A robot's eyes are glowing rings in a dark visor. This part brings the light from a circuit board behind the visor to its front. Datum: the board's front face and the eye's axis.

- 18 LEDs on a 51 mm circle, about 1.1 W in all. They should read as one even ring, not as dots, and nothing may touch them.
- Visor: 1.5 mm polycarbonate with a 58.2 mm hole. The part is held in it.
- A dark pupil, 46 mm across, fills the middle and is held by this part.
- At the axis the front ends 20 mm ahead of the board. It falls away by 5 degrees toward the outer side of the face, to follow the visor.
- The same part should serve the left and the right eye.
- Indoors, 300 a year.

Even light needs a milky material and some distance from the LEDs. I print the ring in opal resin. At 300 a year that saves a mould, and the slanted front costs nothing extra.

The ring is 58 mm outside and 46.2 mm inside, so it drops into the visor's hole and round the pupil with 0.1 mm a side for glue. Its wall is 5.9 mm thick, and the LEDs' circle lies behind the wall.

The rear face stays 8 mm ahead of the board. The LEDs are 8.9 mm apart, so their cones overlap before they enter the resin, and the parts on the board stay free.

The front is cut at 5 degrees, which makes the ring about 9.5 mm long on its outer side and 14.5 mm on its inner. Turned by half a turn, the same ring fits the other eye.

CAD program (build123d, mm):

```python
"""Eye ring. An opal light guide, which takes the LEDs' light through the visor."""

from build123d import *

UP = (Align.CENTER, Align.CENTER, Align.MIN)
EYE_D = 58
PUPIL_D = 46
EYE_SLANT = 5
EYE_L = 20
EYE_GAP = 8


def drill(places, d, depth=None, face=Plane.XY):
    """Holes square to the face, through all or `depth` below it."""
    with BuildSketch(face) as holes:
        with Locations(*places):
            Circle(d / 2)
    extrude(holes.sketch, amount=-(depth or 1000), both=depth is None, mode=Mode.SUBTRACT)


EYE_FRONT = Plane(Pos(0, 0, EYE_L) * Rot(0, EYE_SLANT, 0))

with BuildPart() as ring:
    with Locations((0, 0, EYE_GAP)):
        Cylinder(EYE_D / 2, EYE_L, align=UP)
    split(bisect_by=EYE_FRONT, keep=Keep.BOTTOM)
    drill([(0, 0)], PUPIL_D + 0.2)

result = ring.part
```
